This housing joins a robot's tubular forearm to the gear unit that rolls the wrist. Datum: the rear joint face; z runs forward.
- Rear neighbour: 240 mm across, with a 170 mm centring bore 8 deep, 20 M10 threads on a 220 mm circle, and an 8 mm dowel at 110 mm radius, midway between two threads, 8 proud.
- Gear unit: seats at z 121. Flange 240 mm, pilot 190 × 15, body behind it 177 mm across and 40 long. It has 20 clearance holes in line with the threads and an 8 mm pin hole in line with the dowel.
- Long screws from the front clamp all three.
- A 65 mm rotating coupling passes through the rear, with a 65 × 85 × 10 lip seal.
- The gear unit's grease is renewed from outside.
- Roll torque peaks at 2,600 N m; bending reaches 4,000 N m.
- 400 a year, in oil mist.

It is a thick cup in A356, sand cast. The cavity widens from 180 mm at its floor to 184 towards the front, so it leaves the sand without a core. Two chuckings turn the fits: a 169.86 mm spigot, 6 long, at the rear and a 190 mm pilot bore, 17 deep, in front.

The wall is 25 mm or more because the 20 screws run inside it, in 11 mm holes. Counting those holes out, 4,000 N m of bending gives about 5.5 MPa. Screws tightened to 30 kN hold 20 × 30 × 0.15 × 0.11 = 9.9 kN m by friction, well over the 2,600 N m peak, so the dowel only clocks the joint. A matching 8 mm hole in front takes a pin for the gear unit.

The rear wall has an 85 mm seat, 10 deep, for the seal. Threads for an M12 grease nipple and an M14 plug face each other across the housing, both between screws, so fresh grease pushes the old out.

The model, in FreeCAD:

```python
"""Wrist housing."""

import math
import FreeCAD as App
import Part
from FreeCAD import Vector

Z = Vector(0, 0, 1)
CLOSE = 0.02
CLEAR = {10: 11}
OIL_PLUG = 14  # DIN 906 M14 x 1.5


def polar(radius, angle, z=0):
    return Vector(radius * math.cos(math.radians(angle)), radius * math.sin(math.radians(angle)), z)


ROLL_PILOT, ROLL_CIRCLE, ROLL_SCREWS = 190, 220, 20
PILOT_BORE = 17

WRIST_CASE = 121
TUBE_D = 240
SPIGOT = 170
SPIGOT_PLAY = 0.14
ARM_DOWEL, ARM_DOWEL_D = Vector(ROLL_CIRCLE / 2, 0, 0), 8  # clocks extension, wrist housing and A4 reducer
ARM_DOWEL_DEEP = 12


def dowel_hole(mouth, axis, d, depth):
    """A reamed hole with the drill's end below it."""
    drill = ARM_DOWEL_D - 0.2
    deep = depth + 0.5
    reamed = Part.makeCylinder(d / 2, depth + 1, mouth - axis, axis)
    pilot = Part.makeCylinder(drill / 2, deep, mouth, axis)
    tip = Part.makeCone(drill / 2, 0, 0.3 * drill, mouth + axis * deep, axis)
    return reamed.multiFuse([pilot, tip]).removeSplitter()


def radial_hole(angle, z, d, depth):
    """A hole from the outside of the tube towards its axis."""
    return Part.makeCylinder(d / 2, depth + 1, polar(TUBE_D / 2 + 1, angle, z), polar(-1, angle))


WRIST_SEAM = (TUBE_D - 1.6, 40, 41.5)  # d, from, to


def wrist_housing_section():
    r, spigot, pilot = TUBE_D / 2, (SPIGOT - SPIGOT_PLAY) / 2, ROLL_PILOT / 2
    seam, seam_from, seam_to = WRIST_SEAM[0] / 2, WRIST_SEAM[1], WRIST_SEAM[2]

    # rounded corner at the floor of the room
    corner, radius = Vector(90, 0, 12), 12
    wall_top = Vector(92, 0, WRIST_CASE - PILOT_BORE)
    a, b = (wall_top - corner).normalize(), Vector(-1, 0, 0)
    half = a.getAngle(b) / 2
    leg = radius / math.tan(half)
    on_wall, on_floor = corner + a * leg, corner + b * leg
    middle = corner + (a + b).normalize() * (radius / math.sin(half) - radius)

    corners = [(39, 12), (39, 4), (42.5, 4), (42.5, -5), (43.5, -6), (spigot - 1, -6), (spigot, -5), (spigot, 0), (r - 1, 0), (r, 1),
               (r, seam_from), (seam, seam_from), (seam, seam_to), (r, seam_to),
               (r, WRIST_CASE - 1), (r - 1, WRIST_CASE),
               (pilot + 1, WRIST_CASE), (pilot, WRIST_CASE - 1), (pilot, WRIST_CASE - PILOT_BORE)]
    lines = Part.makePolygon([on_floor] + [Vector(u, 0, v) for u, v in corners] + [wall_top, on_wall])
    arc = Part.Arc(on_wall, middle, on_floor).toShape()
    return Part.Face(Part.Wire(lines.Edges + [arc]))


housing = wrist_housing_section().revolve(Vector(0, 0, 0), Z, 360)

# screws, straddling the x axis
holes = [Part.makeCylinder(CLEAR[10] / 2, WRIST_CASE + 2, polar(ROLL_CIRCLE / 2, (k + 0.5) * 360 / ROLL_SCREWS, -1))
         for k in range(ROLL_SCREWS)]

# grease goes in at the one and out at the other
holes.append(radial_hole(-126, 92, 12, 33))  # grease nipple
holes.append(radial_hole(54, 60, OIL_PLUG, 34))  # oil plug

holes.append(dowel_hole(ARM_DOWEL, Z, ARM_DOWEL_D + CLOSE, 10))  # dowel, sliding
holes.append(dowel_hole(ARM_DOWEL + Z * WRIST_CASE, Z * -1, ARM_DOWEL_D, ARM_DOWEL_DEEP))  # dowel, pressed

result = housing.cut(holes)
Part.show(result)
```
